Design the plate that carries six instruments on the front of a clean-room machine. It closes an opening of 988 × 130 mm in a 1.5 mm steel skin. From the middle of that opening, the skin's top edge is 157 mm up and a window starts 268 mm down.

The instruments are one of 92 × 92 mm, two of 92 × 45, two of 45 × 45 (cut-out sizes to IEC 61554) and a buzzer for a 22.5 mm hole, with a 44 mm bezel and a ring nut behind. The other five have bezels 4 mm larger than their cut-outs, and their barbs grip 2 mm behind the bezel. All six must be easy to tell apart, and the front is wiped daily, so nothing should trap dirt. Twelve a year.

The barbs grip 2 mm behind the bezel, so the plate is 2 mm sheet. Stainless 304 can be welded to the skin from behind, round the edge of the opening. That leaves no screw heads to wipe round, and the plate is painted afterwards, in place.

At 1088 × 252 mm it laps the opening by 50 mm at each end, 41 mm above and 81 mm below. The weld alone would leave this lap open at the plate's outline, and a crevice 41 to 81 mm deep would trap dirt all round. So a fine bead of paintable sealant closes the outline after welding, before the plate is painted. The cut-outs lie on one line, 20 mm above the plate's middle, which is the middle of the opening. The tallest, 92 mm, leaves 19 mm to the opening above and below.

Five instruments stand at a pitch of 182.5 mm, so even two 96 mm bezels side by side would have 86 mm between them. The buzzer sits at the left end.

A laser cuts outline and openings in one go, without a tool for 12 plates a year. The front edges are broken by 0.3 mm for the hand that wipes them.

The part in CadQuery (millimetres):

```python
"""Right instrument plate. The origin is the middle of its back, 20 mm below the middle of the opening; y is up, and z points out of the front."""

import cadquery as cq


def row(count, pitch, middle=0):
    return [middle + pitch * (k - (count - 1) / 2) for k in range(count)]


EDGE_BREAK = 0.3
PANEL_T = 2
INSTRUMENT_PLATE = (1088, 252)
INSTRUMENT_Y = 20
INSTRUMENT_PITCH = 182.5
RIGHT_PANEL = [("Buzzer", -451), *zip(("Exhaust gauge", "Filter gauge", "Process timer", "Process timer", "Temperature controller"), row(5, INSTRUMENT_PITCH, 42))]
CUT_OUTS = {"Temperature controller": (92, 92), "Process timer": (92, 45), "Exhaust gauge": (45, 45), "Filter gauge": (45, 45)}  # IEC 61554
BUTTON_HOLE = 22.5

# Once the plate is welded in, a fine bead of paintable sealant closes its outline against the skin.
plate = (
    cq.Workplane("XY")
    .box(*INSTRUMENT_PLATE, PANEL_T, centered=(True, True, False))
    .edges("|Z")
    .fillet(2)
)

for piece, x in RIGHT_PANEL:
    if piece in CUT_OUTS:
        cut_out = cq.Workplane("XY").center(x, INSTRUMENT_Y).rect(*CUT_OUTS[piece]).extrude(PANEL_T)
        plate = plate.cut(cut_out)

# The cut edges round a sheet's outer faces, where a hand meets them. They are broken before it is polished or painted.
plate = plate.faces(">Z").edges().chamfer(EDGE_BREAK)

# The round button holes keep their sharp edges.
buttons = [(x, INSTRUMENT_Y) for piece, x in RIGHT_PANEL if piece not in CUT_OUTS]
button_holes = cq.Workplane("XY").pushPoints(buttons).circle(BUTTON_HOLE / 2).extrude(PANEL_T)

result = plate.cut(button_holes)
```
